A camera gimbal rolls without a shaft: a pair of these plates hangs on bearings and swings about a point in space. Take that point as origin, x sideways and z up.

For each plate, two fixed 9 mm bearings sit at radius 138.3, 15° either side of vertical, and carry it. Two adjustable ones at radius 137.7, 9.5° either side, press the opposite way to remove play. Roll is 30° each way, and the plate must provide the stops.

Blocks 6 mm thick join the plates at x = ±160, with M3 screws at z = 47 and 55 and 3 mm dowels at z = 40 and 62. A gear sector is screwed on by M3 at (±35, 98). On the rear plate, M4 screws at (±135, 42) hold clips for the motor and sensor leads; both plates are drilled alike. The camera cradle swings inside, 125 to each side up to z = 50, and 85 high in the middle.

A bearing carries up to 21 N. Keep it light. Build 200 a year.

The bearings ask for one curved slot with two true flanks. It is 9.6 mm wide on a 138 mm radius. The carrying bearings touch its outer flank and the adjustable ones its inner flank, each with 0.6 mm free on the far side. It reaches 45.2° each way, so its ends meet the carrying bearings at 30.2° of roll.

I mill the plate from 2.5 mm 7075. A laser would leave a slightly tapered, rippled edge, and the bearings run on that edge. The dowel holes are reamed to 3.02 mm in the same setting, which squares the end blocks to the track.

The arch is 332 mm wide, 6 mm past the blocks' screws. Its opening is 256 mm wide and reaches z = 90, with 54 mm corners, so the cradle clears it. Over the slot 13 mm of metal remains at the crown. Triangular windows lighten the rest and leave a truss.

The part in FreeCAD (millimetres):

```python
"""Arch plate, drawn flat: height runs along y, and z is the thickness. Hangs on the fixed bearings by its arc slot, whose ends stop the roll. The adjustable bearings press the slot's other flank, so that it has no play."""

import math
import FreeCAD as App
import Part
from FreeCAD import Vector

PLATE_T = 2.5
M3_CLEAR, M4_CLEAR = 3.4, 4.5
BLOCK_T = 6  # thickness of the end blocks
PIN_D = 3
PIN_FIT = 0.02
PIN_SLIP = round(PIN_D + PIN_FIT, 2)
ROLL_RANGE = 30
ARCH_TOP, ARCH_HALF, ARCH_SHOULDER, ARCH_END = 156, 166, 66, 35
ARCH_INNER_HALF, ARCH_INNER_TOP, ARCH_INNER_R = 128, 90, 54
ARCH_TRUSS = (((6, 126), (20, 99), (33, 122)), ((41, 96), (77, 96), (39, 120)), ((108, 115), (116, 81), (139, 91)), ((120, 76), (132, 53), (142, 86)), ((136, 50), (156, 68), (146, 83)))
TRACK_R = 138
TRACK_W = 9.6
ROLLER_ANGLE = 15
SECTOR_SCREW = (35, 98)
TILT_MOUNT_X = 157
TILT_MOUNT_SCREWS = (47, 55)
TILT_MOUNT_PINS = (40, 62)
CLIP_AT = (135, 42)
CLIP_D = {1: 5, -1: 3}


def polar(r, angle, centre=(0, 0)):
    return centre[0] + r * math.cos(math.radians(angle)), centre[1] + r * math.sin(math.radians(angle))


def plate(edges):
    """A closed outline, extruded to the plate's thickness."""
    return Part.Face(Part.Wire(edges)).extrude(Vector(0, 0, PLATE_T))


def upright_edges(shape):
    return [e for e in shape.Edges if abs(e.CenterOfMass.z - PLATE_T / 2) < 0.01]


def rounded(points, radius):
    """A polygon with round corners."""
    outline = Part.makePolygon([Vector(x, y, 0) for x, y in [*points, points[0]]])
    shape = plate(outline.Edges)
    return shape.makeFillet(radius, upright_edges(shape))


def discs(points, d):
    return [Part.makeCylinder(d / 2, PLATE_T, Vector(x, y, 0)) for x, y in points]


def arc_slot(radius, start, end, width):
    middle = (start + end) / 2
    outer = [Vector(*polar(radius + width / 2, a), 0) for a in (start, middle, end)]
    inner = [Vector(*polar(radius - width / 2, a), 0) for a in (end, middle, start)]
    end_tip = Vector(*polar(width / 2, end + 90, polar(radius, end)), 0)
    start_tip = Vector(*polar(width / 2, start - 90, polar(radius, start)), 0)
    return plate([
        Part.Arc(*outer).toShape(),
        Part.Arc(outer[-1], end_tip, inner[0]).toShape(),
        Part.Arc(*inner).toShape(),
        Part.Arc(inner[-1], start_tip, outer[0]).toShape(),
    ])


SECTOR_SCREWS = [SECTOR_SCREW, (-SECTOR_SCREW[0], SECTOR_SCREW[1])]
MOUNT_SCREWS, MOUNT_PINS = ([(side * (TILT_MOUNT_X + BLOCK_T / 2), z) for side in (1, -1) for z in heights] for heights in (TILT_MOUNT_SCREWS, TILT_MOUNT_PINS))

swing = ROLL_RANGE + ROLLER_ANGLE + 0.2
left_shoulder = Vector(-ARCH_HALF, ARCH_SHOULDER, 0)
right_shoulder = Vector(ARCH_HALF, ARCH_SHOULDER, 0)
sides = Part.makePolygon([left_shoulder, Vector(-ARCH_HALF, ARCH_END, 0), Vector(ARCH_HALF, ARCH_END, 0), right_shoulder])
top = Part.Arc(right_shoulder, Vector(0, ARCH_TOP, 0), left_shoulder).toShape()
arch = plate([*sides.Edges, top])
arch = arch.makeFillet(4, upright_edges(arch))

inner_corners = [(-ARCH_INNER_HALF, -ARCH_INNER_TOP), (ARCH_INNER_HALF, -ARCH_INNER_TOP), (ARCH_INNER_HALF, ARCH_INNER_TOP), (-ARCH_INNER_HALF, ARCH_INNER_TOP)]
arch = arch.cut(rounded(inner_corners, ARCH_INNER_R))

cuts = [arc_slot(TRACK_R, 90 - swing, 90 + swing, TRACK_W)]
cuts.append(rounded([(-15, 96), (15, 96), (0, 125)], 1.8))
for side in (1, -1):
    for window in ARCH_TRUSS:
        cuts.append(rounded([(side * x, z) for x, z in window], 1.8))
cuts += discs([(side * 147, 45) for side in (1, -1)], 10)
cuts += discs(SECTOR_SCREWS, 3.1)
cuts += discs(MOUNT_SCREWS, M3_CLEAR)
cuts += discs(MOUNT_PINS, PIN_SLIP)
cuts += discs([(side * CLIP_AT[0], CLIP_AT[1]) for side in CLIP_D], M4_CLEAR)

result = arch.cut(cuts)
Part.show(result)
```
